- Stiffens one end of a turning load deck, across its width, outboard of a slot in the deck.
- Datum: the turning axis and the deck's underside.
- Deck: 9.5 mm steel, ending 300 mm from the axis and 360 mm wide. Its slot runs from 161 to 203 mm out and 80 mm to either side. Two holes for M8 countersunk screws lie 235 mm out, 120 mm to either side.
- A fixed skirt under the deck has corners that reach 198.5 mm from the axis, at the same height as the bar. No finger may be trapped between them: keep 25 mm.
- Load: half of a 600 kg rack, 2.95 kN, may rest on this end.
- Indoor; paint gets scraped.
- 1,200 a year.

Strength is wanted where the slot weakens the deck's end, so a second layer of the same 9.53 mm S355 goes directly outboard of it. The bar is 50 mm wide and 300 mm long, from 210 to 260 mm out, and covers the slot's whole length with 70 mm to spare at each end.

A straight inner edge would pass 11.5 mm from the skirt's corners. I cut it back to an arc of 224 mm radius about the turning axis. That leaves 25.5 mm for a finger, and still 36 mm of width at the middle.

The plate is thick enough to hold the M8 threads itself, so no nuts hang below. Laser cutting gives outline and holes in one step; it is then tapped and powder coated.

CAD program (CadQuery, mm):

```python
"""Deck bar. The origin is in the middle of its underside, 235 out from the turning axis, with +x outboard; the top face, at z = T_DECK, lies against the deck's underside."""

import cadquery as cq

T_DECK = 9.53
DECK_BAR, DECK_BAR_X = (50, 300), 235
DECK_BAR_SCREW_Y, DECK_BAR_SWEEP = (-120, 120), 224  # the sweep is the inner edge's radius about the turning axis; it passes the skirt's corners by a finger's 25

bar = (
    cq.Workplane("XY")
    .box(*DECK_BAR, T_DECK, centered=(True, True, False))
    .edges("|Z")
    .fillet(5)
    .faces(">Z")
    .workplane(origin=(0, 0, T_DECK))
    .pushPoints([(-DECK_BAR_X, 0)])
    .circle(DECK_BAR_SWEEP)
    .cutThruAll()
    .pushPoints([(0, y) for y in DECK_BAR_SCREW_Y])
    .hole(2 * 4)
)

result = bar
```
